- Anchors two hinges in the back of a lid made of 1.5 mm steel sheet, and spreads their load into it.
- Datum: inner face of the lid's back wall, at mid-width, level with the underside of the window inside.
- Room: 287 mm between the side skirts, 18 mm up to the lid's top, 13.5 mm forward to the window. The bend between back and top has an inside radius of 1.5 mm.
- Hinge leaves and a retaining plate are drawn up against it from below. Their M3 screws reach 6.5 mm into it: four at 4 mm from the back wall, x ±58 and ±119, and two at 8 mm, x ±45.
- Worst load: 80 N on the open lid's edge makes its stay pull 80 x 318 / 35 = 730 N, and the hinges bear nearly as much.
- Yearly need: 400.

An M3 screw finds only three threads in 1.5 mm sheet, too few for hinges that may see some 700 N. A solid bar gives each screw its full 6.5 mm of thread and a flat face for the leaves.

It is sawn from bright flat bar, 12 x 16 mm, in S235, which welds readily to the lid; only drilling and tapping follow. The 12 mm width puts the two rows of screws 4 mm from either face and leaves 1.5 mm to the window. Standing 16 mm high, the bar ends 2 mm below the lid's top, clear of the bend.

Its length is 286.6 mm, 0.2 mm short of each skirt. It can therefore be welded to the back and to both skirts, and the hinge load enters three walls instead of the sheet round four screws.

The six threads are 8 mm deep, 1.5 mm more than the screws need, so none bottoms before it clamps.

CAD program (FreeCAD, mm):

```python
"""Hinge bar. Welded to the cover's back and both skirts, it spreads the hinges' load.
y runs back from the cabinet's front face, so the brief's datum is at (0, 374.5, 0); z runs up from the bar's underside."""

import FreeCAD as App
import Part
from FreeCAD import Vector

WIDTH = 290
SHEET = 1.5
INNER = WIDTH / 2 - SHEET
PITCH = {2: 0.4, 3: 0.5, 4: 0.7, 5: 0.8, 6: 1}
LID_BACK = 376
HINGE_Y = 380
HINGE_X = 88.5
HINGE_HOLES, HINGE_REACH = (-30.5, 30.5), 9.5
REAR_SCREWS = [(-45, 366.5), (45, 366.5)]
LEAF_SCREWS = [(s * HINGE_X + x, HINGE_Y - HINGE_REACH) for s in (-1, 1) for x in HINGE_HOLES]
BAR_W, BAR_H, BAR_X, BAR_Y = 12, 16, INNER - 0.2, LID_BACK - SHEET  # hinge bar in the lid's back
TAPPED = {3: 7, 4: 9, 6: 12}  # depth of blind threads


def tap(shape, d, places, deep):
    """Cuts blind tapped holes up into the underside at these places; the core hole goes three pitches deeper."""
    for x, y in places:
        shape = shape.cut(Part.makeCylinder(d / 2, deep, Vector(x, y, 0)))
        shape = shape.cut(Part.makeCylinder((d - PITCH[d]) / 2, deep + 3 * PITCH[d], Vector(x, y, 0)))
    return shape


bar = Part.makeBox(2 * BAR_X, BAR_W, BAR_H, Vector(-BAR_X, BAR_Y - BAR_W, 0))
bar = tap(bar, 3, REAR_SCREWS + LEAF_SCREWS, TAPPED[3] + 1)

result = bar
Part.show(result)
```
